The control units of a welding machine are wired on the bench and then put in through a hatch opening 210 mm wide and 396 mm high; this part carries them. It is fixed by M6 screws to four spacers, 180 mm apart across and 284 mm apart in height. It holds an inverter of 72 x 171 mm with M4 holes 56 x 158 mm apart, a top-hat rail 116 mm long with units up to 86 mm tall, and another 184 mm long with units up to 100 mm tall. Each rail has an M4 screw 10 mm from either end. Everything together weighs about 3 kg. It needs a bolted earth. Build 40 a year, for a closed, dry compartment.

The hatch limits the width, so the plate is 200 mm wide and passes with 5 mm each side. At 304 mm high, it keeps the spacers' holes 10 mm from its edges.

The long rail runs across the bottom. The inverter stands above it on the right, with the short rail beside it. The tallest lower unit ends 4.5 mm below the inverter.

Three kilograms would allow thinner sheet, but the M4 screws thread straight into the plate. At 4 mm it gives them nearly six turns, so no nuts are needed behind, where nobody can reach once it is fitted.

Galvanised DX51D conducts at its surface, so the earth bolt needs no paint scraped off. It has its own 6.6 mm hole near the top edge. The plate is laser-cut flat, then tapped.

The model, in build123d:

```python
"""Electrics plate."""

from build123d import *

CLEAR = {4: 4.5, 6: 6.6, 8: 9, 10: 11, 12: 13.5, 16: 17.5}  # ISO 273, medium
PLATE_W = 200
PLATE_H = 304
PLATE_T = 4
PLATE_SCREWS = [(x, y) for x in (-90, 90) for y in (-142, 142)]
PLATE_STUD = (15, 138)
UPPER_ROW, LOWER_ROW = 45, -95
UPPER_RAIL, LOWER_RAIL, DIN_END = (-38, UPPER_ROW, 116), (0, LOWER_ROW, 184), 10  # EN 60715, 35 x 7.5: x, y, length
DIN_SCREWS = [(x + side * (length / 2 - DIN_END), y) for x, y, length in (UPPER_RAIL, LOWER_RAIL) for side in (-1, 1)]
INVERTER = (60, UPPER_ROW, 72, 143, 135)
INVERTER_SCREWS = [(INVERTER[0] + x, INVERTER[1] + y) for x in (-28, 28) for y in (-79, 79)]
HANGING = (Align.CENTER, Align.CENTER, Align.MAX)


def facing(way, across):
    """A way of placing: the piece's z points along way and its x along across."""
    return lambda x, y, z: Location(Plane((x, y, z), x_dir=across, z_dir=way))


up = facing((0, 0, 1), (1, 0, 0))


def on(z, points):
    return [up(x, y, z) for x, y in points]


def bore(d, depth, places):
    with Locations(*places):
        Cylinder(d / 2, depth, align=HANGING, mode=Mode.SUBTRACT)


with BuildPart() as plate:
    with BuildSketch():
        RectangleRounded(PLATE_W, PLATE_H, 5)
    extrude(amount=PLATE_T)
    bore(CLEAR[6], PLATE_T, on(PLATE_T, [*PLATE_SCREWS, PLATE_STUD]))
    bore(4, PLATE_T, on(PLATE_T, INVERTER_SCREWS + DIN_SCREWS))

result = plate.part
```
